Side piece of a rover's steel bumper. It ties the bumper to the frame's side plate. Positions are (back from the bumper's face, up from the ground), in mm.
- Side plate: M6 threads, 6 mm deep, at (39, 240), (39, 175) and (155, 266).
- Lower bar: 30 mm square tube, from (0, 158) to (30, 188), running across.
- Upper sheet, 4 mm thick: its lip drops from (0, 257) to (0, 234), and its top slopes up to (80, 281).
- A drive motor of 86 mm diameter sticks out of the side plate at height 200. Its axis moves between 104 and 110 for chain tension.
- A bracket for the front cover is screwed to the outer face with M6 at (109, 264) and (133, 264). The cover's underside is at 288.
- Load: pushing against an obstacle off centre, up to 2.5 kN rearward at the bar.
- Outdoors, coated. 50 a year.

The push at the bar has to reach the side plate past a motor that stands in the way. An 8 mm plate of S235, laser cut, lies flat on the side plate and does this without folds. It welds directly to the bar and the upper sheet.

A 92 mm round cut clears the motor by 3 mm at its foremost position. Above it, a neck about 33 mm high links the front to the rear screw. The front edge is notched to sit over and behind the bar, and the top follows the underside of the sloping sheet.

Three M6 screws hold the cheek. The lowest lies almost level with the bar and takes the most, about 1.4 kN at full push. Their heads are countersunk, so the outer face stays flat for the cover's bracket. Its two M6 threads are cut in the plate itself.

The model, in OpenSCAD:

```openscad
// Left cheek. x runs outward from the side plate's outer face, y back and z up from the ground; the bumper's face lies at y = -625.

$fn = 96;
eps = 0.01;

SCREW = 6;
CLEAR = 6.6;
SUNK = 2.24;  // head of an ISO 10642 screw, in diameters

AXLE_Z = 200;
AXLE_Y = 338;
CHAIN_C = 176.64;
MOTOR_Y = AXLE_Y + CHAIN_C;
MOTOR_HOLE = 88;
TENSION = 6.5;  // travel of the motor: it takes up 2% of chain wear
CHEEK_T = 8;
CHEEK_SCREWS = [[-586, 240], [-586, 175], [-470, 266]];
WING_SCREWS = [[-492, 264], [-516, 264]];
WING_HOLE = 6;
BUMPER_Y = -625;
BUMPER_T = 4;
BUMPER_LIP = [234, 257];
BUMPER_BACK = [-545, 281];
BAR = 30;
BAR_Z = 173;

slope = (BUMPER_BACK[1] - BUMPER_LIP[1]) / (BUMPER_BACK[0] - BUMPER_Y);
function under(y) = [y, BUMPER_LIP[1] + (y - BUMPER_Y) * slope - BUMPER_T * norm([1, slope])];
lip = BUMPER_Y + BUMPER_T;
notch = BUMPER_Y + 17;
low = BAR_Z - BAR / 2;
high = BAR_Z + BAR / 2;
motor = -MOTOR_Y - TENSION;
room = MOTOR_HOLE + 4;
outline = [
    [-568, low],
    [-568, BAR_Z],
    [motor, AXLE_Z],
    [motor, AXLE_Z + room / 2],
    [-450, AXLE_Z + room / 2],
    [-450, 285],
    under(BUMPER_BACK[0] + 2),
    under(lip + 4),
    [lip, under(lip)[1] - 4],
    [lip, BUMPER_LIP[0]],
    [notch, BUMPER_LIP[0]],
    [notch, high],
    [BUMPER_Y + BAR, high],
    [BUMPER_Y + BAR, low]
];

module drill(places, d) {
    for (p = places)
        translate([p[0], p[1], -eps])
            cylinder(d = d, h = CHEEK_T + 2 * eps);
}

module countersink(places, m) {
    sink = (SUNK - 1) * m / 2;
    drill(places, CLEAR);
    for (p = places)
        translate([p[0], p[1], CHEEK_T - sink])
            cylinder(r1 = m / 2, r2 = SUNK * m / 2 + eps, h = sink + eps);
}

module profile() {
    difference() {
        polygon(outline);
        translate([motor, AXLE_Z])
            circle(d = room, $fn = 192);
    }
}

// drawn flat as (y, z), then stood up with its thickness along x
rotate([90, 0, 90])
    difference() {
        linear_extrude(CHEEK_T)
            profile();
        drill(WING_SCREWS, WING_HOLE);
        countersink(CHEEK_SCREWS, SCREW);
    }
```
